A soft foam tail stands on a painted aluminium duct of 270 mm outside diameter. Two upright M6 stainless rods run through the foam, each with a nut and a 12 mm washer at its upper end. If the nuts squeezed the foam it would creep, and the joint would work loose.

Design the part that goes round each rod and takes the squeeze. From the duct's crest to the underside of the washer is 146 mm. The foam can be bored to suit, but the well for nut and washer is only 20 mm wide.

Allow for 3 kN of tension in the rod. Everything is wet with sea water. Twenty a year.

A plain tube does it: nut, washer, tube and duct form one stiff column, and the foam only has to stay in place round it. The washer is no wider than the tube and can't hold the foam down, so the foam is glued to the tube with epoxy.

I saw it from 316 tube, 12 mm outside with a 2 mm wall. The outside equals the washer, so the whole end is loaded. The 8 mm bore passes the M6 rod with 1 mm all round. The section is π/4 × (12² − 8²) = 63 mm², so 3 kN gives 48 MPa, well within what 316 bears. The same steel as the rod avoids a galvanic pair between those two, but not with the aluminium duct, which would corrode round the tube's foot wherever the paint is broken. So the foot is bedded in polyurethane sealant over sound paint, and the nut is tightened while the sealant is still wet, so that it squeezes out from under the steel and leaves no soft layer to creep. The duct must also have metal contact with a zinc anode.

The length is 146 mm, cut square. On the curved duct a flat 12 mm end stands off by only 0.13 mm at its sides, so shaping it isn't worth an operation.

The model, in CadQuery:

```python
"""Tail sleeve. Takes the bolt's squeeze off the foam."""

import cadquery as cq

SEAM_Z = 295
DUCT_R = 135
PYLON_FOOT = SEAM_Z + DUCT_R
SLEEVE_D = 12
SLEEVE_WALL = 2
SLEEVE_TOP = 576
d = SLEEVE_D
bore = SLEEVE_D - 2 * SLEEVE_WALL
length = SLEEVE_TOP - PYLON_FOOT

result = cq.Workplane("XY").circle(d / 2).circle(bore / 2).extrude(length)
```
